Design the contact that joins two neighbouring AA cells at one end wall of a toy's battery bay. Each toy has two, so 400,000 are needed a year. Datum: the bay's floor and the line midway between the cells.

- Cell axes 14.8 mm apart and 7.3 mm above the floor, lying in opposite directions.
- One place must touch a plus pip, which may be only 1.0 mm long. The other carries a coil spring, 4.6 mm outside and 3.8 inside, for a minus end. The sides are swapped between the bay's two walls.
- The contact slides in from the open side, behind plastic lips that hold its outer edges. The lips' faces stand 2 mm in front of the end wall, and the gap behind them is 1.0 mm wide and 27.5 mm long at the floor.
- The floor is 1.2 mm thick, with a 2.8 × 1.0 mm slot on the midway line.
- Current up to 1.1 A; spring force about 4 N.
- The contact must stay in place when the cells are changed.

The coil spring supplies all the movement, so the plate itself needn't be springy. Cheap DC01 steel, 0.4 mm thick, is enough, and at 400,000 a year it is stamped from strip. Nickel plating keeps the contact bright and lets the spring be soldered on.

The plate is 27.4 × 13 mm. Left flat, its face would lie 1.6 mm behind the lips, out of reach of a 1.0 mm pip. Two embossed dimples, 1.1 mm high, bring the surface to about 0.5 mm behind them. Each dimple is 3.8 mm across at its base, which also centres the spring. With both places alike, the same part fits either wall.

A tag 2.4 mm wide passes through the slot in the floor and is folded over behind it with a 0.3 mm inside radius. That locks the plate without a screw or glue. The upper corners are rounded by 0.8 mm.

CAD program (FreeCAD, mm):

```python
"""Contact bridge."""

import math

import FreeCAD as App
import Part
from FreeCAD import Vector

RIB = 1.2  # thickness of the bay's floor
GAP = 0.1  # between the bay's floor and the folded tag
BAY_FLOOR = -11
CELL_PITCH = 14.8
CELL_Z = -18.3
CONTACT = 0.4
CONTACT_HEIGHT = 13
CONTACT_WIDTH = 12.6
CONTACT_CORNER = 0.8
DIMPLE_D = 1.6
DIMPLE_H = 1.1
TAG, TAG_BEND = (2.4, 5), 0.3
TAG_NECK = RIB + GAP - TAG_BEND  # straight, through the bay's floor
TAG_FOLD = TAG_NECK + (TAG_BEND + CONTACT / 2) * math.pi / 2  # where the folded end begins


def rounded(points, radii):
    """The wire of a right-angled polygon with round corners."""
    corners = [Vector(x, y, 0) for x, y in points]
    arcs = []
    for k, radius in enumerate(radii):
        here = corners[k]
        back = (corners[k - 1] - here).normalize() * radius
        on = (corners[(k + 1) % len(corners)] - here).normalize() * radius
        middle = here + (back + on) * (1 - math.sqrt(0.5))
        arcs.append((here + back, middle, here + on))
    edges = []
    for arc, after in zip(arcs, arcs[1:] + arcs[:1]):
        edges.append(Part.Arc(*arc).toShape())
        edges.append(Part.LineSegment(arc[2], after[0]).toShape())
    return Part.Wire(edges)


def contact_outline(cells):
    """Corners and their radii: X along the row of cells, Y up from the bay's floor."""
    half = (CONTACT_WIDTH + (cells - 1) * CELL_PITCH) / 2
    x0, x1 = -TAG[0] / 2, TAG[0] / 2
    points = [
        (-half, 0), (x0, 0), (x0, -TAG[1]), (x1, -TAG[1]), (x1, 0),
        (half, 0), (half, CONTACT_HEIGHT), (-half, CONTACT_HEIGHT),
    ]
    return points, [0.3] * 5 + [CONTACT_CORNER] * 3


def tag_below(y):
    """A box around all of the flat tag that lies below y."""
    return Part.makeBox(2 * TAG[0], TAG[1], 2 * CONTACT, Vector(-TAG[0], y - TAG[1], -CONTACT / 2))


cells = 2

spots = [((k - (cells - 1) / 2) * CELL_PITCH, BAY_FLOOR - CELL_Z) for k in range(cells)]
fold = Vector(0, -TAG_NECK, CONTACT + TAG_BEND)
fold_axis = Vector(-1, 0, 0)

flat = Part.Face(rounded(*contact_outline(cells))).extrude(Vector(0, 0, CONTACT))
plate = flat.cut(tag_below(-TAG_NECK))
end = flat.common(tag_below(-TAG_FOLD))

# Dimples
for x, y in spots:
    plate = plate.fuse(Part.makeCone(DIMPLE_D / 2 + DIMPLE_H, DIMPLE_D / 2, DIMPLE_H, Vector(x, y, CONTACT)))
for x, y in spots:
    plate = plate.cut(Part.makeCone(DIMPLE_D / 2 + DIMPLE_H, DIMPLE_D / 2, DIMPLE_H, Vector(x, y, 0)))

# Folded tag
x0, x1 = -TAG[0] / 2, TAG[0] / 2
section = Part.Face(Part.makePolygon([
    Vector(x0, -TAG_NECK, 0),
    Vector(x1, -TAG_NECK, 0),
    Vector(x1, -TAG_NECK, CONTACT),
    Vector(x0, -TAG_NECK, CONTACT),
    Vector(x0, -TAG_NECK, 0),
]))
bend = section.revolve(fold, fold_axis, 90)
end.translate(Vector(0, TAG_FOLD - TAG_NECK, 0))
end.rotate(fold, fold_axis, 90)

result = plate.multiFuse([bend, end]).removeSplitter()
Part.show(result)
```
